A bought needle has to guide 0.8 mm solder wire sideways across a row of solder pads, and it needs a mount on a thin steel plate that moves down to the work. The plate's leg is 16 mm wide and 1 mm thick, with two 3.4 mm holes 8 mm apart, 10 mm above the leg's lower end. The needle has 16 mm of M4 thread, and behind it a head of 6 mm diameter. Its axis runs across the leg, 3.3 mm behind the plate's rear face and 5.8 mm below the holes. A soldering tip at 380 °C works more than 20 mm to the side. The wire's drag is a few newtons, and 60 mounts are needed a year.

All this mount does is join three threads at fixed distances, so it is a plain block of 6061, 16 x 7.8 x 14 mm, milled and anodised.

The 16 mm width equals the leg's and takes the needle's whole thread. That long engagement keeps the needle in line. Its head tightens against the block's side, and its mouth is then as near to the pads as it goes. Turning it back draws the mouth away by 0.7 mm a turn; thread-locker must then hold it, as the head no longer does.

Two M3 threads go right through the depth. Screws 8 mm long pass the 1 mm plate and end 0.8 mm short of the back. Between these threads and the needle's there remains 2.3 mm of metal; behind the needle's thread there is 2.5 mm and below it 2.2 mm. The block ends level with the leg's lower end, so it adds nothing to the height that must clear the work.

The model, in CadQuery:

```python
"""Needle holder.

x runs across the leg, away from the pads, y to the rear and z up. x = 0 is the middle of the row of pads.
The leg spans x = 26 to 42 and ends at z = 11; the plate's rear face is y = 7.2.
"""

import cadquery as cq

PRESSER_Y = (6.2, 7.2)
PRESSER_LEG = (26, 42)
NEEDLE_AT, NEEDLE_HOLDER, NEEDLE_SCREWS = (10.5, 15.2), (PRESSER_LEG, (PRESSER_Y[1], 15), (11, 25)), [(30, 21), (38, 21)]


x, y, z = NEEDLE_HOLDER
holder = (
    cq.Workplane("XY", origin=(x[0], y[0], z[0]))
    .box(x[1] - x[0], y[1] - y[0], z[1] - z[0], centered=False)
    .copyWorkplane(cq.Workplane("XZ", origin=(0, y[0], 0)))
    .pushPoints(NEEDLE_SCREWS)
    .hole(3)  # M3
    .copyWorkplane(cq.Workplane("YZ", origin=(x[1], 0, 0)))
    .pushPoints([NEEDLE_AT])
    .hole(4)  # M4
)

result = holder
```
